The sweeping roller of a robot vacuum plugs into its gearbox and is pulled out by the user for cleaning. This last gear drives it and carries that end of it. z runs along the axis from the gearbox's mounting face, inward, mm.

- Ball bearing 10 x 15 x 4 from z -1 to 3, in a fixed boss 17.6 in diameter that ends at z 3.
- Round the boss, the gearbox's floor has its inner face at z 1.8. On the roller's side of the bearing, from z -2 to -1.2, a fixed lip with a 10.6 hole keeps hair out.
- Driven by a PA6 pinion: module 0.8, 14 teeth, shifted +0.3, centre distance 17.6, teeth from z 1.9 to 6.6.
- On the pinion's shaft a wheel of radius 15 turns from z 6.6 to 10.6.
- Cover: inner face at z 12, 1.8 thick, with a 3.15 hole on the axis.
- The roller's end is a 4.4 square, its corners rounded by 0.8, with its tip at z 3.5; a shoulder behind it ends at z -2.3.
- 1,000 rpm; 0.05 N m, 0.16 at a jam.
- 60,000 a year.

Socket, journal, gear and tail shaft are one acetal moulding, so nothing between pinion and roller can slip. Acetal also runs well on the PA6 pinion.

The centre distance gives 30 teeth, 4 mm wide from z 2.1. At a jam the tooth force is 0.16/0.012 = 13 N. The gear's face is hollowed 2 mm deep, so the teeth reach back over the bearing's boss and the drive stays short.

The journal is 10.04 mm, a light press in the bearing, with a shoulder against its inner ring. The socket inside is 4.7 mm square at the mouth and tapers by 1 degree, with a chamfer, so the roller finds its way in by hand. About 1.7 mm of wall is left at its corners.

The neighbouring wheel leaves only 2.6 mm of radius beside the axis, so the tail shaft is 4.2 mm thick. It ends in a 3 mm pin that steadies the gear in the cover.

The model, in build123d:

```python
"""Roller drive gear."""

from math import acos, cos, degrees, pi, radians, sin, tan
from build123d import *

DRAFT = 1
SIDES = (1, -1)  # the two flanks of a tooth


def polar(r, angle, centre=(0, 0)):
    return (centre[0] + r * cos(radians(angle)), centre[1] + r * sin(radians(angle)))


SHIFT, THINNING = 0.3, 0.08  # in modules: pinions are shifted out, wheels in
ROLLER_STAGES = ((0.8, 12, 36), (0.8, 14, 30))  # 6.4 : 1
DRIVE_H = 12
SQUARE = 4.4
DRIVE_BEARING = (10, 15)
DRIVE_BEARING_Z = (-1, 3)


def disc(d, at=(0, 0)):
    with BuildSketch() as s:
        with Locations(at):
            Circle(d / 2)
    return s.face()


def rect(x0, x1, y0, y1, r=0):
    with BuildSketch() as s:
        with Locations(((x0 + x1) / 2, (y0 + y1) / 2)):
            RectangleRounded(abs(x1 - x0), abs(y1 - y0), r) if r else Rectangle(abs(x1 - x0), abs(y1 - y0))
    return s.face()


def centred(length, width, at=(0, 0), r=0):
    return rect(at[0] - length / 2, at[0] + length / 2, at[1] - width / 2, at[1] + width / 2, r)


def poly(points, r=0):
    with BuildSketch() as s:
        with BuildLine():
            Polyline(*points, close=True)
        make_face()
        if r:
            fillet(s.vertices(), r)
    return s.face()


def teeth(module, count, shift):
    """Involute teeth of 20 degrees, the first on +x."""
    pitch, pressure = module * count / 2, radians(20)
    base, tip, root = pitch * cos(pressure), pitch + module * (1 + shift), pitch - module * (1.25 - shift)
    involute = lambda a: tan(a) - a
    half = lambda r: degrees((pi / 2 + 2 * shift * tan(pressure) - THINNING) / count + involute(pressure) - involute(acos(min(base / r, 1))))
    foot, edges = max(base, root), []
    for a in (360 * k / count for k in range(count)):
        for s in SIDES:
            edges.append(Edge.make_three_point_arc(*(polar(r, a + s * half(r)) for r in (foot, (foot + tip) / 2, tip))))
            if foot > root:
                edges.append(Edge.make_line(polar(root, a + s * half(foot)), polar(foot, a + s * half(foot))))
        edges.append(Edge.make_line(polar(tip, a - half(tip)), polar(tip, a + half(tip))))
        edges.append(Edge.make_line(polar(root, a + half(foot)), polar(root, a + 360 / count - half(foot))))
    return Face(Wire(edges))


def wheel_of(stage):
    return teeth(stage[0], stage[2], -SHIFT)


def prism(outline, a, b, draft=0, along="Z"):
    """The outline at a, narrowing by the draft toward b. It is drawn in (x, y) along Z, (y, z) along X, (x, z) along Y."""
    plane, a, b = {"Z": (Plane.XY, a, b), "X": (Plane.YZ, a, b), "Y": (Plane.XZ, -a, -b)}[along]
    solid = Solid.extrude(outline, (0, 0, b - a))
    if draft:
        walls = [f for f in solid.faces() if abs(f.normal_at().Z) < 0.5]
        solid = solid.draft(walls, Plane.XY if b > a else -Plane.XY, draft)
    return solid.moved(plane.offset(a).location)


def listed(outlines):
    return outlines if isinstance(outlines, list) else [outlines]


def pad(outlines, a, b, draft=DRAFT, along="Z", mode=Mode.ADD):
    add([prism(outline, a, b, draft, along) for outline in listed(outlines)], mode=mode)


def pocket(outlines, a, b, draft=DRAFT, along="Z"):
    pad(outlines, a, b, draft, along, Mode.SUBTRACT)


def lead_in(d, places, z, way, size=0.4):
    """A chamfer at the mouth of holes that run from z, up (1) or down (-1)."""
    add([spun([(0, z), (d / 2 + size, z), (d / 2 - size, z + 2 * way * size), (0, z + 2 * way * size)]).moved(Pos(*at)) for at in places], mode=Mode.SUBTRACT)


def spun(profile):
    """A profile in (radius, z), revolved about z."""
    return Solid.revolve(Plane.XZ * (poly(profile) if isinstance(profile, list) else profile), 360, Axis.Z)


def turned(profile, mode=Mode.ADD):
    add(spun(profile), mode=mode)


with BuildPart() as p:
    pad(wheel_of(ROLLER_STAGES[1]), 2.1, 6.1, 0)
    turned([(0, 2.1), (0, 4.1), (9.1, 4.1), (9.2, 2.1)], Mode.SUBTRACT)  # room for the bearing's boss
    pad(disc(DRIVE_BEARING[0] + 1.4), 4.1, DRIVE_BEARING_Z[1], 0)
    pad(disc(DRIVE_BEARING[0] + 0.04), DRIVE_BEARING_Z[1], -2, 0)
    pad(disc(4.2), 6.1, DRIVE_H - 0.2)
    pad(disc(3), DRIVE_H - 0.2, DRIVE_H + 1.6, 0)
    pocket(centred(SQUARE + 0.3, SQUARE + 0.3), -2, 4)
    lead_in(SQUARE + 0.6, [(0, 0)], -2, 1)

result = p.part
```
